Each side of a pool robot has a train of spur gears running in pool water. This gear links neighbouring rollers, two a side; one of each pair also brings in the gearbox's torque. All four should be the same part.

Datum: x = 0 at the inner face of the mating gears' teeth, outward positive.

- Mates with gears of 29 teeth, module 2, 20 degrees, 8 mm wide, at 77 mm centres.
- Runs in two plain bushes of 16.3 mm bore. The inner one spans x -8 to -1, the outer one 9 to 16; their flanges face the gear.
- Driving axle: stainless hexagon, 9.525 mm across flats, entering from inside and ending at x = 10.7. It must slide in at assembly. In the other place there is no axle.
- Peak torque 3.5 N m, at about 31 rpm.
- No grease; sand will get in. 80,000 a year.

Centres of 77 mm with a 29-tooth mate fix 48 teeth. At the peak a tooth carries 3.5 / 0.048 = 73 N, and with a form factor of 0.4 its root sees 73 / (8 x 2 x 0.4) = 11 MPa. Acetal bears that, runs without grease and hardly swells, and moulding brings teeth, journals and bore in one shot.

A solid 100 mm disc would sink and warp. The web is 2.6 mm thick, with six 2 mm ribs on each face and six 18 mm holes, and a 3 mm rim backs the teeth.

The journals are 16.1 mm at their roots and taper slightly. Collars 18 mm across stand 0.7 mm proud of the teeth's faces, so the gear rubs on the bushes' flanges there, with 0.3 mm of play each side.

The hexagonal socket is 10.1 mm wide at its mouth, with a lead-in, and narrows to about 9.7, so the axle slides in. It is blind: the 4 mm closed end takes a central gate, which fills the teeth evenly and keeps them round.

The part in CadQuery (millimetres):

```python
"""Idler gear. The front one sits on the gearbox's axle and drives the train."""

import math
import cadquery as cq

DRAFT = 1
FINE_DRAFT = 0.6
COVE = 1.2
TRAIN_M = 2
IDLER_TEETH = 48
TRAIN_X, TRAIN_W = 174.5, 8
JOURNAL_D = 16
AXLE_HEX = 9.525
AXLE_X = 100.2
AXLE_L = 85
FRAME_X = 166.5
RECESS_X = 191.5


def polar(r, angle):
    return r * math.cos(math.radians(angle)), r * math.sin(math.radians(angle))


def spin(points):
    """Revolves an outline of (r, z) about the Z axis."""
    return cq.Workplane("XZ").polyline(points).close().revolve(360, (0, 0, 0), (0, 1, 0))


def lean(height, draft=FINE_DRAFT):
    return abs(height) * math.tan(math.radians(draft))


def teeth(module, count):
    """An involute spur gear's outline, 20 degrees, with a tooth on +x and 0.15 module of backlash in a pair."""
    alpha, pitch_r = math.radians(20), module * count / 2
    base, tip, root = pitch_r * math.cos(alpha), pitch_r + module, pitch_r - module * 1.25
    involute = lambda a: math.tan(a) - a
    thick = module * (math.pi / 2 - 0.075)
    half = lambda r: math.degrees(thick / 2 / pitch_r + involute(alpha) - involute(math.acos(min(base / r, 1))))
    start, step = max(base, root + 0.3 * module), 360 / count
    middle, foot = (start + tip) / 2, half(start) * 1.06
    outline = cq.Workplane("XY").moveTo(*polar(root, -foot))
    for k in range(count):
        a = k * step
        outline = (
            outline.lineTo(*polar(start, a - half(start)))
            .threePointArc(polar(middle, a - half(middle)), polar(tip, a - half(tip)))
            .lineTo(*polar(tip, a + half(tip)))
            .threePointArc(polar(middle, a + half(middle)), polar(start, a + half(start)))
            .lineTo(*polar(root, a + foot))
            .lineTo(*polar(root, a + step - foot))
        )
    return outline.close()


inner, outer = FRAME_X + 0.3 - TRAIN_X, RECESS_X - 2 - TRAIN_X
floor = AXLE_X + AXLE_L + 0.3 - TRAIN_X
rim = TRAIN_M * (IDLER_TEETH / 2 - 1.25) - 3
hub_r = JOURNAL_D / 2 + 1
journal_r = (JOURNAL_D + 0.1) / 2

# Recesses between hub and rim, leaving the web
recess_outline = (
    cq.Sketch()
    .polygon([(hub_r, 0), (rim, 0), (rim - 0.2, 2.7), (hub_r + 0.2, 2.7), (hub_r, 0)])
    .vertices(">Y")
    .fillet(COVE)
)
recess = cq.Workplane("XZ").placeSketch(recess_outline).revolve(360, (0, 0, 0), (0, 1, 0))

# Ribs on both sides of the web
rib_l = rim + 1 - JOURNAL_D / 2
ribs = (
    cq.Workplane("XY", origin=(0, 0, TRAIN_W / 2))
    .polarArray(JOURNAL_D / 2 + rib_l / 2, 0, 360, 6)
    .rect(rib_l, 2)
    .extrude(3.4, both=True, taper=DRAFT)
)

holes = cq.Workplane("XY").polarArray(28, 30, 360, 6).circle(18 / 2).extrude(TRAIN_W)

# Hub with its shoulders and the two journals
hub = spin([
    (0, inner),
    (journal_r - lean(inner), inner),
    (journal_r - lean(0.7), -0.7),
    (hub_r, -0.7),
    (hub_r, TRAIN_W + 0.7),
    (journal_r - lean(0.7), TRAIN_W + 0.7),
    (journal_r - lean(outer - TRAIN_W), outer),
    (0, outer),
])

# Socket for the hex axle, with a lead-in
socket = (
    cq.Workplane("XY", origin=(0, 0, inner))
    .polygon(6, 2 * (AXLE_HEX + 0.55) / math.sqrt(3))
    .extrude(floor - inner, taper=FINE_DRAFT)
)
lead_in = spin([(0, inner), (6.3, inner), (4.8, inner + 1.5), (0, inner + 1.5)])

result = (
    teeth(TRAIN_M, IDLER_TEETH)
    .extrude(TRAIN_W)
    .cut(recess)
    .cut(recess.mirror("XY", (0, 0, TRAIN_W / 2)))
    .union(ribs)
    .cut(holes)
    .union(hub)
    .cut(socket)
    .cut(lead_in)
)
```
